Design the lid for a valve cabinet behind the head of a lifting arm.

- The cabinet is an open folded box, 495 x 256 mm outside and 172 mm deep.
- Its two 256 mm end walls each hold two M4 rivet nuts, 108 mm either side of the middle and 12 mm below the rim. Their heads stand 1 mm proud of the wall.
- Hoses inside reach almost to the rim, so nothing may press in below it.
- The lid keeps out dust and knocks, and carries no load.
- It comes off for every valve adjustment, with one hand on a ladder.
- Cabinet and lid are both coated, and folded to ordinary workshop accuracy.
- 30 a year.

A lid that slips over the outside leaves the hoses alone and needs no flange on the cabinet. I fold it from 1.9 mm DC01, laser-cut and powder coated.

Lengthways it must pass the rivet nuts' heads, 497 mm over both. The coats take about 0.3 mm, and folds good to 0.5 mm on each part take up to 1 mm more, 1.3 mm together. With only 0.1 mm of play over the heads, or 0.6 mm across the cabinet, the lid could jam, and wouldn't surely come off with one hand. I therefore give it 1.5 mm both ways, of which at least 0.2 mm is left. Its inside is 498.5 x 257.5 mm, which is 502.3 x 261.3 mm outside; the screws draw the end walls in toward the heads.

The sides are 24 mm deep. With the screw holes 16 mm from the outer face, the lid overlaps the cabinet by 20 mm and its face stays 2.1 mm clear of the rim. The screws, not the rim, therefore set its height, and a fold slightly out of place doesn't stop the holes lining up. The holes are 5 mm for M4 for the same reason. Four screws hold it, all reached from the ends.

The part in CadQuery (millimetres):

```python
"""Cabinet lid, lying on its outer face: z = 0 is that face, and the sides stand up toward the cabinet."""

import cadquery as cq

CASE_T = 1.9
CABINET_W, CABINET_H, CABINET_DEEP, CABINET_LIP, CABINET_OVER = 495, 256, 172, 24, 176
CORNER_GAP = 0.5
LID_PLAY = 1.5  # in all, each way: coats and folds take up to 1.3
RIVET_NUT_HEAD, RIVET_NUT_EDGE = 1, 12  # M4
SCREW_HOLE_D = 5
LOW = (True, True, False)


def fold_channel(plane, wide, long, deep, t):
    """A base with two opposite sides folded up."""
    return (
        cq.Workplane(plane)
        .moveTo(-wide / 2, deep)
        .lineTo(-wide / 2, 2 * t)
        .tangentArcPoint((2 * t, -2 * t))
        .lineTo(wide / 2 - 2 * t, 0)
        .tangentArcPoint((2 * t, 2 * t))
        .lineTo(wide / 2, deep)
        .lineTo(wide / 2 - t, deep)
        .lineTo(wide / 2 - t, 2 * t)
        .tangentArcPoint((-t, -t))
        .lineTo(2 * t - wide / 2, t)
        .tangentArcPoint((-t, t))
        .lineTo(t - wide / 2, deep)
        .close()
        .extrude(long / 2 - 2 * t, both=True)
    )


def fold_tray(w, h, deep, t):
    """A tray with its base on z = 0 and four sides folded up at a radius of one thickness; the sides on x cover the corners."""
    sides_x = (
        cq.Workplane("XY", origin=(0, 0, 2 * t))
        .pushPoints([((w - t) / 2, 0), ((t - w) / 2, 0)])
        .box(t, h, deep - 2 * t, centered=LOW)
    )
    sides_y = (
        cq.Workplane("XY", origin=(0, 0, 2 * t))
        .pushPoints([(0, (h - t) / 2), (0, (t - h) / 2)])
        .box(w - 2 * (t + CORNER_GAP), t, deep - 2 * t, centered=LOW)
    )
    return (
        fold_channel("XZ", w, h, deep, t)
        .union(fold_channel("YZ", h, w, deep, t))
        .union(sides_x)
        .union(sides_y)
    )


# The lid that slips over the cabinet
lid_w = CABINET_W + 2 * (CASE_T + RIVET_NUT_HEAD) + LID_PLAY
lid_h = CABINET_H + 2 * CASE_T + LID_PLAY

# The screws at both ends: wide clearance holes
hole_y = (CABINET_H - 40) / 2
hole_z = CABINET_OVER - CABINET_DEEP + RIVET_NUT_EDGE
holes = (
    cq.Workplane("YZ")
    .pushPoints([(-hole_y, hole_z), (hole_y, hole_z)])
    .circle(SCREW_HOLE_D / 2)
    .extrude(lid_w, both=True)
)

result = fold_tray(lid_w, lid_h, CABINET_LIP, CASE_T).cut(holes)
```
